- Shares the battery's return current among the four arms of an electric drone, inside its hub.
- Datum: hub centre, x to the right, y to the rear. The arms lie on the diagonals.
- Arm sockets: one M5 terminal each, 79 mm out along the arm and 7 mm to its right seen from the centre. The sockets' bodies begin at 89 mm.
- Main switch: M6 terminal at (−20, 115).
- An insulating post with an M6 thread supports it at the centre.
- The opposite pole lies 10 mm above it, and has its own tail from x = 5 to x = 35 toward the switch.
- Current in total: 290 A in hover, 640 A at full thrust. Each arm takes a quarter.
- The hub is vented, so the air can be damp.
- 100 a year.

All the current passes through the tail to the main switch, so that sets the section. I make it 30 mm wide and 3 mm thick, which is 90 mm² of copper: 3.2 A/mm² in hover and 7.1 at full thrust. Over about 105 mm its resistance is 0.02 mΩ, so it makes 1.7 W in hover and 8 W at full thrust, which the plate can spread.

The rest is a cross of two bars, 32 mm wide, on the diagonals. They end 88 mm out, just short of the socket bodies. With a quarter of the current in each arm, they run cooler than the tail.

The tail's edge stops at x = −5, so 10 mm of air separates it from the other pole's tail, as much as between the plates.

The piece is flat and laser-cut in one go, with no joint between arms and tail. The copper is left bare, so how its contact faces last in damp air is to be tested.

The model, in CadQuery:

```python
"""Minus bus."""

from math import cos, radians, sin
import cadquery as cq

CLEAR = {3: 3.4, 4: 4.5, 5: 5.5, 6: 6.6}
ARM_ANGLES = (-45, 45, 135, 225)  # front right, rear right, rear left, front left
BUS_T = 3
BUS_R = 88
BUS_W = 32
BUS_SCREW_R = 79
BUS_SCREW_Y = 7
BUS_TAIL_X, BUS_TAIL_W, TERMINAL_Y = 20, 30, 115


def on_arms(points, angles=ARM_ANGLES):
    """Points of an arm's plan, repeated at each arm."""
    return [(x * cos(radians(a)) - y * sin(radians(a)), x * sin(radians(a)) + y * cos(radians(a))) for a in angles for x, y in points]


def rounded_plate(length, width, r):
    return (
        cq.Workplane("XY")
        .box(length, width, BUS_T, centered=(True, True, False))
        .edges("|Z")
        .fillet(r)
    )


def bus_plate(side, centre_d):
    arm = rounded_plate(2 * BUS_R, BUS_W, 3)
    y0, y1 = 10, TERMINAL_Y + 12
    tail = rounded_plate(BUS_TAIL_W, y1 - y0, 3).translate((side * BUS_TAIL_X, (y0 + y1) / 2, 0))
    return (
        arm.rotate((0, 0, 0), (0, 0, 1), 45)
        .union(arm.rotate((0, 0, 0), (0, 0, 1), -45))
        .union(tail)
        .faces(">Z")
        .workplane(origin=(0, 0, 0))
        .tag("top")
        .pushPoints(on_arms([(BUS_SCREW_R, side * BUS_SCREW_Y)]))
        .hole(CLEAR[5])
        .workplaneFromTagged("top")
        .pushPoints([(side * BUS_TAIL_X, TERMINAL_Y)])
        .hole(CLEAR[6])
        .workplaneFromTagged("top")
        .pushPoints([(0, 0)])
        .hole(centre_d)
    )


result = bus_plate(-1, CLEAR[6])
```
